- The small spring that makes light clicks in five places of a baby's toy: two ears, a rocker, a dial and a sliding shutter. One design serves all, so 500,000 a year.
- Seats: two ribs, each 1.3 mm thick, 22 between their middles, with open notches 4.4 wide. Datum: the notches' floor.
- What it clicks on, midway between the ribs: surfaces that lie 2.45 or more above the floor at rest, and come down to 1.95 at the lowest as a tooth passes.
- Force there: 1 to 4 N.
- It must stay in its seat while a shell is turned over in assembly, and be pushed in by hand.
- Many thousands of clicks, without grease.

A strip on two supports is the simplest spring that fits the notches. Its nose stands 3.0 mm above the floor: 0.9 of strip and 2.1 of nose. The worst tooth then bends it by 1.05 mm.

At 0.9 mm thick that is a strain of 6 × 0.9 × 1.05 / 22² = 1.2%, which acetal bears again and again. With 4.6 mm of width and E = 2.7 GPa the stiffness is 3.4 N/mm, so the force runs from 1.4 N at 0.4 mm to 3.6 N.

Each end is a fork with two 1 mm prongs. The strip is 0.2 mm wider than the notch, so the prongs spring together and grip. Toes behind the ribs, 5.4 mm across, stop it from sliding out lengthwise.

The nose is rounded to 0.8 mm and spans the full width. Strip, forks and nose are one moulding with no undercut, and acetal slides dry.

CAD program (CadQuery, mm):

```python
"""Light leaf. Ears, rocker, dial and shutter."""

import cadquery as cq


class Leaf:
    def __init__(self, span, thick, wide, nose):
        self.span = span
        self.thick = thick
        self.wide = wide
        self.nose = nose


RIB = 1.3
PLAY = 0.3
NOSE_R = 0.8
LIGHT_LEAF = Leaf(22, 0.9, 4.6, 2.1)
PRONG_W = 1
PRONG_L = 4.6
TOE_L = 1
TOE_H = 0.4
leaf = LIGHT_LEAF

length = leaf.span + RIB + PLAY + 2 * TOE_L

toes = (
    cq.Workplane("XY")
    .rarray(length - TOE_L, 1, 2, 1)
    .rect(TOE_L, leaf.wide + 2 * TOE_H)
    .extrude(leaf.thick)
)
slots = (
    cq.Workplane("XY")
    .rarray(leaf.span, 1, 2, 1)
    .rect(2 * PRONG_L, leaf.wide - 2 * PRONG_W)
    .extrude(leaf.thick)
    .edges("|Z")
    .fillet(NOSE_R)
)
nose = (
    cq.Workplane("XZ")
    .moveTo(-NOSE_R, leaf.thick - NOSE_R)
    .lineTo(NOSE_R, leaf.thick - NOSE_R)
    .lineTo(NOSE_R, leaf.thick + leaf.nose - NOSE_R)
    .threePointArc(
        (0, leaf.thick + leaf.nose),
        (-NOSE_R, leaf.thick + leaf.nose - NOSE_R),
    )
    .close()
    .extrude(leaf.wide / 2, both=True)
)

spring = (
    cq.Workplane("XY")
    .box(length, leaf.wide, leaf.thick, centered=(True, True, False))
    .union(toes)
    .cut(slots)
    .union(nose)
)

result = spring
```
